Under the waist of a robot arm, a hollow hub turns in two bearings. This part locks the bearings' inner rings on the hub and centres the drive pulley below. Datum: waist axis and the lower face of the lower inner ring.

- Inner ring: 50 mm bore, with a clamping face up to 54 mm across. The outer ring must not be touched.
- Hub: ends 0.2 mm above the datum; bore 32 mm; six M4 threads on a 41 mm circle, every 60°. Three are for this part, three for the pulley.
- Pulley: top face 5 mm below the datum, bore 30.2 mm, web 7 mm thick.
- Two 4 mm pins at 30° and 210° on the same circle run from the pulley into the hub.
- A bundle of leads 16 mm across passes through the middle and must not chafe.
- Drive: up to 7 N m and 204 N belt pull.
- Make 100 a year, for dry rooms.

It must be round, flat and true on both faces, so it is turned from aluminium 6061-T6 and drilled in a jig.

The ring is 54 mm across and 5 mm thick. Since the hub ends 0.2 mm short, tightening the screws squeezes the bearing's inner ring and not the hub. A 31.9 mm spigot above centres the part in the hub, and a 29.9 mm spigot below centres the pulley; each is 3 mm long.

Its own three screws are countersunk, because the pulley lies flat against the lower face. The cones leave 2.8 mm of metal under the heads. Three clearance holes let the pulley's screws through to the hub.

The two pin holes are 4 mm. At 7 N m each pin carries 7 / (2 × 0.0205) = 171 N straight from pulley to hub, so the torque doesn't rest on friction. A 27 mm bore with chamfered edges leaves the leads ample room.

CAD program (CadQuery, mm):

```python
"""Clamp ring. z = 0 is its lower face, 5 mm below the brief's datum; z points up, into the hub."""

import math
import cadquery as cq


def polar(r, angle):
    return r * math.cos(math.radians(angle)), r * math.sin(math.radians(angle))


def circle_of(d, count, first=0):
    """A bolt circle."""
    return [polar(d / 2, first + 360 * k / count) for k in range(count)]


CLEAR = {2.5: 2.9, 3: 3.4, 4: 4.5}  # clearance holes
LEAD_IN, PLAY = 0.4, 0.1  # chamfer of turned edges; what a spigot is under its nominal size
HUB_BORE = 32
HUB_SHOULDER = 54
CLAMP_SCREWS = circle_of(41, 3)
WAIST_PULLEY_SCREWS = circle_of(41, 3, 60)
WAIST_PINS = circle_of(41, 2, 30)
WAIST_PIN_D = 4
CLAMP_T = 5
CLAMP_BORE = 27
CLAMP_SPIGOT = 30

spigot_r = (CLAMP_SPIGOT - PLAY) / 2
shoulder_r = HUB_SHOULDER / 2
hub_r = (HUB_BORE - PLAY) / 2
bore_r = CLAMP_BORE / 2
bottom, top = -3, CLAMP_T + 3

# The turned body, with lead-ins on its outer edges and on both ends of the bore
ring = (
    cq.Workplane("XZ")
    .polyline([
        (spigot_r - LEAD_IN, bottom),
        (spigot_r, bottom + LEAD_IN),
        (spigot_r, 0),
        (shoulder_r - LEAD_IN, 0),
        (shoulder_r, LEAD_IN),
        (shoulder_r, CLAMP_T - LEAD_IN),
        (shoulder_r - LEAD_IN, CLAMP_T),
        (hub_r, CLAMP_T),
        (hub_r, top - LEAD_IN),
        (hub_r - LEAD_IN, top),
        (bore_r + LEAD_IN, top),
        (bore_r, top - LEAD_IN),
        (bore_r, bottom + LEAD_IN),
        (bore_r + LEAD_IN, bottom),
    ])
    .close()
    .revolve(360, (0, 0), (0, 1))
)

# Clamp screws, countersunk from the lower face
ring = (
    ring.copyWorkplane(cq.Workplane("XY").workplane(invert=True))
    .pushPoints(CLAMP_SCREWS)
    .cskHole(CLEAR[4], 2.24 * 4, 90)
)

# Pulley screws and pins
result = (
    ring.copyWorkplane(cq.Workplane("XY", origin=(0, 0, CLAMP_T)))
    .pushPoints(WAIST_PULLEY_SCREWS)
    .hole(CLEAR[4])
    .pushPoints(WAIST_PINS)
    .hole(WAIST_PIN_D)
)
```
